This wall stands in a robot hand's palm and carries two fingers that spread. One a year.

Measure y from its centreline and z from the tool face. It stands on the hand's base at z = 21 (4.5 mm holes at y = ±16) and holds the palm plate at z = 124 (holes at y = ±18). The base has drains at y = ±48, under the wall's plane; keep them open. The cover leaves ±60 mm.

Each finger's carrier pivots at y = ±38, z = 102 on an 8 mm shoulder screw whose shoulder measures 7.97 mm across and is 10 mm long, within 0.05 mm. Wall and a 0.3 mm bronze slide go under its head with 0.1 to 0.25 mm of play. The slides are 14 mm wide, reach from 50 mm below the pivot to 19 above, and swing up to 14° each way. At peak grip, a finger presses 240 N at a slide's lower end and pulls 420 N at its pivot.

Behind the wall, a motor has an 8 mm shaft at y = 0, z = 68 and M3 threads at y = ±13, z = 55. Thin leads must pass. It is damp and gritty.

The shoulder fixes the thickness: 10 - 0.3 = 9.7 mm less the play. A wall of 9.53 mm leaves 0.17 mm. Rolled plate varies by some tenths, so both faces are milled, from 12.7 mm plate, to 9.50 to 9.55 mm over the anodising; with a shoulder 0.05 mm long or short, the play then stays within 0.1 to 0.25 mm. The wall is also thick enough to be tapped in its edges. So base and palm plate each hold it by two M4 screws, without brackets.

Bronze slides under load on the face, and soft aluminium would wear. The wall is milled from 6061 and hard anodised.

Its outline follows the slides. It is 110 mm wide from about z = 60 to 111, with rounded corners. At the ends of the spread only a slide's outer corner runs past the edge, by up to 3 mm of its 14. Lower down the wall narrows to 56 mm at the foot, which keeps the drains open.

The pivot holes are 8.03 mm, for a close fit on the shoulders. That is over the anodising: a layer of 0.05 mm closes a hole by about 0.05 mm, so they are reamed to 8.08 mm before it. The motor's shaft gets 8.5 mm, and its two M3 holes are countersunk, since the carriers and their linkage move over that face. A 12 mm hole at z = 42 lets the leads through.

CAD program (FreeCAD, mm):

```python
"""Finger wall. Hard anodised, and wide enough to back both carriers over the whole spread. A carrier has 0.17 of end play, and lies on the wall after 0.003 rad, where its screw
would cock after 0.006: the peak grip of 12 N m is then a pull of 420 N on the screw and 240 N on the strip, 50 from it."""

import FreeCAD as App
import Part
from FreeCAD import Vector

PLATE_10 = 9.53
PITCH = {2.5: 0.45, 3: 0.5, 4: 0.7, 5: 0.8, 6: 1, 8: 1.25, 10: 1.5}
CLEAR = {2.5: 2.9, 3: 3.4, 4: 4.5, 5: 5.5, 6: 6.6, 8: 9, 10: 11}
HAND_BASE_Z = 21
FINGER_Y = 38
PALM_Z = 124
WALL_FOOT_Y, WALL_TOP_Y = 16, 18
SPREAD_Z = 102
CRANK_Z = 68
SPREAD_HOLES = [(-13, CRANK_Z - 13), (13, CRANK_Z - 13)]
Y, Z = Vector(0, 1, 0), Vector(0, 0, 1)


def slab(points, z0, z1):
    """Extrudes an outline of (x, y) from z0 to z1; a third number is the radius at that corner."""
    line = [Vector(p[0], p[1], z0) for p in points]
    solid = Part.Face(Part.makePolygon(line + line[:1])).extrude(Z * (z1 - z0))
    for radius in sorted({p[2] for p in points if len(p) > 2}):
        middles = [Vector(p[0], p[1], (z0 + z1) / 2) for p in points if p[2:] == (radius,)]
        edges = [e for e in solid.Edges if any((e.CenterOfMass - m).Length < 0.01 for m in middles)]
        solid = solid.makeFillet(radius, edges)
    return solid


def both_sides(points):
    return [*points, *[(-p[0], *p[1:]) for p in points[::-1]]]


def holes(d, depth, points):
    """Down from the top of the plate."""
    return [Part.makeCylinder(d / 2, depth, Vector(x, y, PLATE_10), -Z) for x, y in points]


def blind_hole(d, depth, drill, further, at, out):
    """The drill goes further than tap or reamer, and ends in its point."""
    r, floor = round(drill, 1) / 2, depth + further
    return Part.makeCylinder(d / 2, depth, at, -out).multiFuse([
        Part.makeCylinder(r, floor, at, -out),
        Part.makeCone(r, 0, 0.6 * r, at - out * floor, -out),
    ]).removeSplitter()


def blind_taps(m, depth, spots):
    return [blind_hole(m, depth, m - PITCH[m], 2.5 * PITCH[m], at, out) for at, out in spots]


def countersinks(m, depth, points):
    """For ISO 10642 heads."""
    heads = [Part.makeCone(1.12 * m, 0.12 * m, m, Vector(x, y, PLATE_10), -Z) for x, y in points]
    return holes(CLEAR[m], depth, points) + heads


def palm_wall(side):
    """Drawn flat: x across the hand, y along the tool from the flange."""
    plate = slab(both_sides([(28, HAND_BASE_Z), *side]), 0, PLATE_10)
    foot = [(Vector(way * WALL_FOOT_Y, HAND_BASE_Z, PLATE_10 / 2), -Y) for way in (-1, 1)]
    top = [(Vector(way * WALL_TOP_Y, PALM_Z, PLATE_10 / 2), Y) for way in (-1, 1)]
    return plate.cut(blind_taps(4, 10, foot + top))


wall = palm_wall([(32, 44, 8), (55, 54, 8), (55, 114, 8), (48, PALM_Z)])
wall = wall.cut([
    *holes(8.03, PLATE_10, [(-FINGER_Y, SPREAD_Z), (FINGER_Y, SPREAD_Z)]),
    *holes(8.5, PLATE_10, [(0, CRANK_Z)]),
    *countersinks(3, PLATE_10, SPREAD_HOLES),
    *holes(12, PLATE_10, [(0, 42)]),  # way for the motors' leads
])

result = wall.removeSplitter()
Part.show(result)
```
